Four push buttons work the player on a small mixer, so we need 16,000 a year. Each passes a fingertip's press to a switch below the panel, and must not fall out when the mixer is turned over.

Measure from the panel's top face.

- Panel: 1.5 mm sheet; openings 10 x 8 mm with 2.5 mm corners, 20 mm apart along their length.
- Switch: a 3.5 mm round plunger, centred in the opening, its tip 0.5 mm above the face. It moves down 0.25 mm at 1.6 N, then stops, and springs back by itself. The switch's body starts 8 mm below the face.

The panel is laid over the buttons during assembly. They must not bind in the opening.

The switch already supplies the spring and the stop, so the button can be one loose piece that rests on the plunger. ABS, injection moulded, suits 16,000 a year.

The body is 9.5 x 7.5 mm, which leaves 0.25 mm a side in the opening, and 1° of draft adds a little more. It stands 2 mm proud, so after a 0.25 mm press it is still well above the panel. The top edge is rounded by 0.8 mm for the finger.

A 12 x 10 mm flange, 1 mm thick, lies 0.5 mm below the sheet. It is larger than the opening on every side, so the button stays in when the mixer is upside down.

Underneath, a 4.2 mm socket, 3.5 mm deep, drops over the plunger. Its 0.35 mm of radial room lets the opening centre the button instead of the switch. The price of that freedom is some rattle.

The model, in CadQuery:

```python
"""Button, standing on z = 0 at its flange's underside, 3 mm below the top face of the panel (here the cover).

HEIGHT, UNDER_TOP, MAIN_TOP and BUTTON_Z count from the underside of the mixer's case.
"""

import cadquery as cq

COVER_T = 1.5
PILLAR_H = 25
BOARD_T = 1.6
POST_H = 10
HEIGHT = PILLAR_H + BOARD_T + POST_H + COVER_T
UNDER_TOP = HEIGHT - COVER_T
DRAFT = 1
BUTTON_HOLE, BUTTON_R, BUTTON_PROUD, PLAY = (10, 8), 2.5, 2, 0.25
BUTTON_FLANGE, BUTTON_FLOAT, BUTTON_SOCKET = 1, 0.5, 4.2  # a button lies loose on its plunger and centres itself in the cover
PLUNGER_H = 12
MAIN_TOP = PILLAR_H + BOARD_T


def drafted(length, width, corner, height, angle=DRAFT):
    """A block with round corners that narrows upward."""
    return (
        cq.Workplane("XY")
        .rect(length, width)
        .extrude(height, taper=angle)
        .edges("not #Z")
        .fillet(corner)
    )


BUTTON_Z = UNDER_TOP - BUTTON_FLOAT - BUTTON_FLANGE
BUTTON_H = HEIGHT + BUTTON_PROUD - BUTTON_Z

length, width = BUTTON_HOLE

# flange under the cover
flange = (
    cq.Workplane("XY")
    .rect(length + 2 * BUTTON_FLANGE, width + 2 * BUTTON_FLANGE)
    .extrude(BUTTON_FLANGE)
    .edges("|Z")
    .fillet(BUTTON_R + BUTTON_FLANGE)
)

button = (
    drafted(length - 2 * PLAY, width - 2 * PLAY, BUTTON_R - PLAY, BUTTON_H)
    .faces(">Z")
    .edges()
    .fillet(0.8)
    .union(flange)
    .faces("<Z")
    .workplane(origin=(0, 0, 0))
    .hole(BUTTON_SOCKET, MAIN_TOP + PLUNGER_H - BUTTON_Z)
)

result = button
```
